A folding propeller blade swings on this pin, which also holds it against its own pull. Heights are from the hub's underside, which sits on a flat motor face, so nothing may stand out below it.

- Hub: 5 thick, 8.00 bore, with a recess 10.7 across and 1.3 deep underneath. The pin must not turn in it.
- Blade bush: 8 bore, from 5.5 to 11.5; the blade turns on the pin.
- Upper strap: 8 bore, from 12 to 14.5; goes on after the blade.
- Disc springs: 8.2 bore, from 14.5 to 16.5, pressed down with 125 N by an M4 x 6 screw with an 11 mm head.
- Blade pull: 1,550 N sideways at 8.5, at full speed.
- Outdoors, in rain.
- 4,000 a year.

At 4,000 a year this is a bar job: 303 stainless, turned, drilled and tapped in one chucking, then parted off.

The shank is plain where it carries load. In the hub it is 8.02, a press fit that stops it turning. Above, it drops to 7.96, so that bush, strap and springs slide on. A head 10.5 across and 1.2 high lies inside the hub's recess, 0.1 above its underside, and takes the springs' upward pull.

Hub and strap support the pin about 10.1 mm apart. The blade's pull bends it with at most 1,550 x 10.1 / 4 = 3.9 N m. With a 4 mm hole the section has 46 mm³, which gives about 85 MPa, well inside what 303 bears.

The pin ends level with the compressed springs at 16.5. The screw's head then seats on the pin and sets the springs' height, so the friction doesn't depend on how hard it is tightened. The thread is 8 deep.

The model, in FreeCAD:

```python
"""Blade pin. Pressed into the hub from below. Hub and strap both bear on its plain shank; the screw in its top only holds the springs."""

import math
import FreeCAD as App
import Part
from FreeCAD import Vector

PITCH = {2: 0.4, 2.5: 0.45, 3: 0.5, 4: 0.7, 5: 0.8}
TIGHT = 0.02  # over size, for the shank's press fit in the hub
BELL_TOP = 44
PIVOT_D = 8
HUB_THICK = 5
STRAP_THICK = 2.5
EYE_THICK = 6
BLADE_WASHER = (8.2, 18, 0.5)
PIN_HEAD_D, PIN_HEAD, PIN_THREAD, PIN_DRILL = 10.5, 1.3, 8, 10  # a blade pulls 1,550 N on its pin at 5,300 rpm
DISC_SPRINGS = (8.2, 16, 2)  # three DIN 2093 C 16 in series, 2.7 high when free and 1.2 when flat: 125 N holds a blade with 0.14 N m


def tan(degrees):
    return math.tan(math.radians(degrees))


def half_section(points):
    """A face of (diameter, z) points, to be revolved about z."""
    corners = [Vector(d / 2, 0, z) for d, z in points]
    return Part.Face(Part.makePolygon(corners + corners[:1]))


def turned(points):
    return half_section(points).revolve(Vector(0, 0, 0), Vector(0, 0, 1), 360)


def tapped(d, depth, drill_depth):
    """A blind tapped hole from z = 0 downward."""
    core = d - PITCH[d]
    return turned([(0, 1), (d, 1), (d, -depth), (core, -depth), (core, -drill_depth), (0, -drill_depth - core / 2 * tan(31))])


def solid_of(profile):
    """An outside profile closed to the axis."""
    return [(0, profile[0][1]), *profile, (0, profile[-1][1])]


ROOT_Z = BELL_TOP + HUB_THICK + BLADE_WASHER[2] + EYE_THICK / 2
STRAP_Z = ROOT_Z + EYE_THICK / 2 + BLADE_WASHER[2]
PIN_TOP = STRAP_Z + STRAP_THICK + DISC_SPRINGS[2] - BELL_TOP
PIN_PROFILE = [(PIN_HEAD_D, 0.1), (PIN_HEAD_D, PIN_HEAD), (PIVOT_D + TIGHT, PIN_HEAD), (PIVOT_D + TIGHT, HUB_THICK - 0.3), (PIVOT_D - 0.04, HUB_THICK),
               (PIVOT_D - 0.04, PIN_TOP - 0.3), (PIVOT_D - 0.64, PIN_TOP)]

part = turned(solid_of(PIN_PROFILE))
part = part.cut(tapped(4, PIN_THREAD, PIN_DRILL).translated(Vector(0, 0, PIN_TOP)))

result = part
Part.show(result)
```
